Please design the rear lever of our piston ring pliers; we need 100,000 a year. Datum: the pivot axis, x along the handle, y outward, z = 0 on the arm's middle plane.

- Pivot: a rivet tail, 4.1 mm, is set tight in it. Within 15 mm of the pivot the mating lever fills the other side of z = 0, yet both arms must lie in one plane.
- Jaw: a 3 mm rivet at (-43.5, 19.5). Its skirt bears on an edge at y = 25.7, from x = -48 to -37, with a 0.75 mm inside fold. The ring lies on the lever as far as x = -56. The inner edge there is at y = 12.6.
- Spring: 1.3 mm wire hooks in at (24.2, 19).
- Grip: a moulded sleeve, 12.2 mm wide inside, centred on y = 22.1, from x = 30.5 to 115, with 4 mm plugs at x = 60, 80 and 100.

Loads: 100 N inward at x = 73, 150 N inward at x = -53. Oily, damp storage. Limit: 55 g.

Everything here is flat except the overlap, so it is a progressive-die stamping in S355 strip, nickel-chrome plated. At 2.5 mm thick it weighs about 48 g; 3 mm would make 58 g. The worst plain section, at the spring hole, sees 100 × 49 = 4,900 N mm on about 43 mm³, or 114 MPa, against a yield of 355.

The lobe is pressed over by half a thickness so that its face lies on z = 0. The step starts at 16 mm radius on one face and 15 mm on the other, because an unstaggered step would thin the strip to about 1.6 mm. The lobe is then coined to 2.45 mm, so the strip's tolerance doesn't reach the pivot.

The spring hole is 2.5 mm, one thickness, which a punch stands. The jaw's rivet gets 3.2 mm, so the skirt alone places the jaw. The edge under the skirt is coined 0.5 mm on both faces to make room for all but 0.04 mm of the fold.

The model, in CadQuery:

```python
"""Lever."""

import math

import cadquery as cq

LEVER_T = 2.5
TIP_IN, TIP_X, TIP_R = -55.6, -56.2, 1.25  # the tip is the ring seat's floor, and reaches past its roof
ARM_IN, ARM_OUT = 12.6, 25.7  # the tips meet on the centre line
TANG_Y, TANG_W = 22.1, 12.2
TANG_END, TANG_R = 115, 5.5
TANG_IN, TANG_OUT = TANG_Y - TANG_W / 2, TANG_Y + TANG_W / 2
LEVER_OUTLINE = [  # x, y, corner radius
    (TIP_IN, ARM_IN, TIP_R), (-21, ARM_IN, 22), (3.5, -19.5, 12), (18, TANG_IN, 11),
    (TANG_END, TANG_IN, TANG_R), (TANG_END, TANG_OUT, TANG_R),
    (15.5, TANG_OUT, 20), (0, 13.3, 5), (-11.5, ARM_OUT, 22), (TIP_X, ARM_OUT, TIP_R)]
STEP_R, STEP_W, STEP_FILLET = 16, 1, 0.8  # the lobe is pressed up to z = 0, so that both arms lie in one plane
STEP_STAGGER = 1  # the step's hollow side lies further in, so that the strip keeps its thickness
LOBE_T = 2.45  # coined, so that the strip's tolerance stays out of the end play
RIVET_AT, HOOK_AT, HOOK_HOLE = (-43.5, 19.5), (24.2, 19), 2.5
RIVET_HOLE = 3.2
TAIL_HOLE = 4.1
KEY_X, KEY_D = (60, 80, 100), 4  # holes in the tang that lock the grip on
COIN, COIN_L = 0.5, 13  # the outer edge is coined on both faces, to clear the jaw's fold


def rounded(workplane, corners):
    """A closed outline on the workplane from corners (x, y, radius)."""
    outline = workplane
    for i, (x, y, r) in enumerate(corners):
        corner = cq.Vector(x, y)
        back = (cq.Vector(*corners[i - 1][:2]) - corner).normalized()
        ahead = (cq.Vector(*corners[(i + 1) % len(corners)][:2]) - corner).normalized()
        half = back.getAngle(ahead) / 2
        start = corner + back * (r / math.tan(half))
        end = corner + ahead * (r / math.tan(half))
        middle = corner + (back + ahead).normalized() * (r / math.sin(half) - r)
        outline = outline.lineTo(start.x, start.y) if i else outline.moveTo(start.x, start.y)
        if r:
            outline = outline.threePointArc((middle.x, middle.y), (end.x, end.y))
    return outline.close()


def stepped_strip():
    """The lever's strip as pressed: stepped round the pivot, and coined beside the jaw's rivet."""
    above, below = ([(0, lobe, 0), (r, lobe, STEP_FILLET), (r + STEP_W, arm, STEP_FILLET), (2 * TANG_END, arm, 0)]
                    for r, lobe, arm in ((STEP_R, LOBE_T, LEVER_T / 2), (STEP_R - STEP_STAGGER, 0, -LEVER_T / 2)))
    strip = rounded(cq.Workplane("XZ"), below + above[::-1]).revolve(360, (0, 0), (0, 1))
    coining = (
        cq.Workplane("YZ", origin=(RIVET_AT[0], 0, 0))
        .pushPoints([(ARM_OUT, side * LEVER_T / 2) for side in (-1, 1)])
        .polygon(4, 2 * COIN)
        .extrude(COIN_L / 2, both=True)
    )
    return strip.cut(coining)


pivot_hole = TAIL_HOLE

result = (
    rounded(cq.Workplane("XY", origin=(0, 0, LEVER_T)), LEVER_OUTLINE)
    .extrude(-2 * LEVER_T)
    .intersect(stepped_strip())
    .pushPoints([(0, 0)]).hole(pivot_hole)
    .pushPoints([RIVET_AT]).hole(RIVET_HOLE)
    .pushPoints([HOOK_AT]).hole(HOOK_HOLE)
    .pushPoints([(x, TANG_Y) for x in KEY_X]).hole(KEY_D)
)
```
